Two cable harnesses climb the outside of a robot arm side by side, one 15 mm thick and one 12.5. At four places they must be held firmly without being crushed, while the loops between flex all day. Please design one piece that, used in facing pairs, does this at all four places.

Measure from the midpoint between the screws: the thick harness's centre lies 7.7 mm to one side, the thin one's 7.7 mm to the other. Every carrier offers two M5 fixings 44 mm apart on that same line. Expect washdown, oil mist and some weld spatter nearby. With eight pieces to a robot we need 2,400 a year.

2,400 identical pieces a year justify a small mould, and PA6 is tough and kind to cable jackets. The two grooves differ, so the pair works only if a half turned over about its long axis still puts wide against wide and narrow against narrow. It does, and one cavity serves both sides.

Each half is 58 × 24 × 14 mm. The halves meet on their flat faces, so the screws cannot squeeze the harness below its groove size. Grooves of 15 and 12.5 mm, just the harnesses' own sizes, would give the shut pair no nip, and the flexing loops could work the harnesses through it. The grooves are therefore 14.5 and 12 mm, which nips each harness by 0.5 mm and still cannot crush it. Pockets from the parting face leave walls of about 2.5 mm and a middle rib of about 2 mm, which avoids thick lumps that would sink. The harness rests on three ribs, and the outer two flare by 0.6 mm in diameter so that no edge cuts the jacket.

Solid columns surround the 5.5 mm screw holes and carry the clamping force. The outside has 3° of draft, and the gate sits at one end on the parting.

The part in build123d (millimetres):

```python
"""Clamp half."""

import math
from build123d import *

def rect(u0, u1, v0, v1):
    return [(u0, v0), (u1, v0), (u1, v1), (u0, v1)]


ORIGIN = (0, 0)
DRAFT = 1.5
CLEAR = {3: 3.4, 4: 4.5, 5: 5.5, 6: 6.6, 8: 9, 10: 11}
CLAMP_SIZE, CLAMP_WALL, CABLE_STEP, CLAMP_SCREW_STEP = (58, 24, 14), 2.5, 7.7, 22
CABLE_D = {1: 15, -1: 12.5}  # the power harness and the signal harness
CLAMP_NIP = 0.5  # each groove is so much smaller than its harness, and grips it when the halves meet
ADD, CUT = Mode.ADD, Mode.SUBTRACT
WAYS = {"X": Vector(1, 0, 0), "Y": Vector(0, 1, 0), "Z": Vector(0, 0, 1)}


def point(axis, level, spot=ORIGIN):
    u, v = spot[:2]
    return Vector({"X": (level, u, v), "Y": (u, level, v), "Z": (u, v, level)}[axis])


def seat(axis, level=0, spot=ORIGIN, way=1, turn=0):
    """A place whose z runs along the axis, or against it."""
    return Plane(point(axis, level, spot), x_dir=point(axis, 0, (1, 0)), z_dir=WAYS[axis] * way).location * Rot(0, 0, turn)


def outline(corners, r=0):
    """A polygon whose corners are rounded by r, or by their own third number, as far as its sides allow."""
    points = [Vector(c[:2]) for c in corners]
    sides = [b - a for a, b in zip(points, points[1:] + points[:1])]
    turns = [math.radians(sides[k - 1].get_angle(side)) for k, side in enumerate(sides)]
    backs = [(c[2] if len(c) > 2 else r) * math.tan(turn / 2) for c, turn in zip(corners, turns)]
    room = [0.96 * side.length / max(a + b, 1e-9) for side, a, b in zip(sides, backs, backs[1:] + backs[:1])]
    bends = []
    for k, p in enumerate(points):
        back, before, after = backs[k] * min(1, room[k - 1], room[k]), sides[k - 1].normalized(), sides[k].normalized()
        bends.append([p - before * back, p + (after - before).normalized() * back * math.tan(turns[k] / 4), p + after * back] if back else [p])
    edges = []
    for bend, following in zip(bends, bends[1:] + bends[:1]):
        edges += [Edge.make_three_point_arc(*bend)] if len(bend) > 1 else []
        edges.append(Edge.make_line(bend[-1], following[0]))
    return Face(Wire(edges))


def plane_across(axis, level):
    return seat(axis, level, way=-1 if axis == "Y" else 1)


def section(axis, level, corners, r=0):
    return plane_across(axis, level) * outline(corners, r)


def inset(corners, by):
    """The polygon with every side moved inward."""
    points = [Vector(c[:2]) for c in corners]
    hand = math.copysign(1, sum(a.cross(b).Z for a, b in zip(points, points[1:] + points[:1])))
    moved = []
    for k, p in enumerate(points):
        m, n = (Vector(0, 0, hand).cross(side).normalized() for side in (p - points[k - 1], points[(k + 1) % len(points)] - p))
        q = p + (m + n) * (by / (1 + m.dot(n)))
        moved.append((q.X, q.Y, *corners[k][2:]))
    return moved


def lofted(axis, rows, r=0, mode=ADD):
    return loft([section(axis, level, corners, r) for level, corners in rows], ruled=True, mode=mode)


def drafted(axis, start, end, corners, r, edge=0, mode=ADD, draft=DRAFT):
    """A cast block that narrows from start to end, where its edge is rounded."""
    block = lofted(axis, [(start, corners), (end, inset(corners, abs(end - start) * math.tan(math.radians(draft))))], r, Mode.PRIVATE).solid()
    if edge:
        block = block.fillet(edge, [e for e in block.edges() if abs(e.center().dot(WAYS[axis]) - end) < 0.01])
    return block if mode == Mode.PRIVATE else add(block, mode=mode)


def turned(axis, profile, spots=(ORIGIN,), mode=ADD):
    """Revolves a closed profile of (diameter, level) about each spot."""
    ring = revolve(Plane.XZ * outline([(p[0] / 2, *p[1:]) for p in profile]), Axis.Z, mode=Mode.PRIVATE).solid()
    rings = [seat(axis, 0, spot, turn=37) * ring for spot in spots]
    return rings[0] if mode == Mode.PRIVATE else add(rings, mode=mode)


CLAMP_SCREWS = [(side * CLAMP_SCREW_STEP, 0) for side in (-1, 1)]


def clamp_body():
    length, width, height = CLAMP_SIZE
    return drafted("Z", 0, -height, rect(-length / 2, length / 2, -width / 2, width / 2), 2.5, 1, Mode.PRIVATE, draft=3)  # the mould shuts off on its sides


length, width, height = CLAMP_SIZE
end = length / 2 - CLAMP_WALL
pocket = [(17, 1), (17, 5.2), (end, 5.2), (end, width / 2 - CLAMP_WALL)]
with BuildPart() as part:
    add(clamp_body())
    for side in (-1, 1):
        drafted("Z", 0, CLAMP_WALL - height, [(x, side * y) for x, y in pocket + [(-x, y) for x, y in pocket[::-1]]], 1, mode=CUT)
    for side, cable in CABLE_D.items():
        d = cable - CLAMP_NIP
        turned("Y", [(0, -width / 2), (d + 0.6, -width / 2), (d, 1 - width / 2), (d, width / 2 - 1), (d + 0.6, width / 2), (0, width / 2)], [(side * CABLE_STEP, 0)], CUT)
    turned("Z", [(0, -height), (CLEAR[5], -height), (CLEAR[5] + 0.4, 0), (0, 0)], CLAMP_SCREWS, CUT)

result = part.part
```
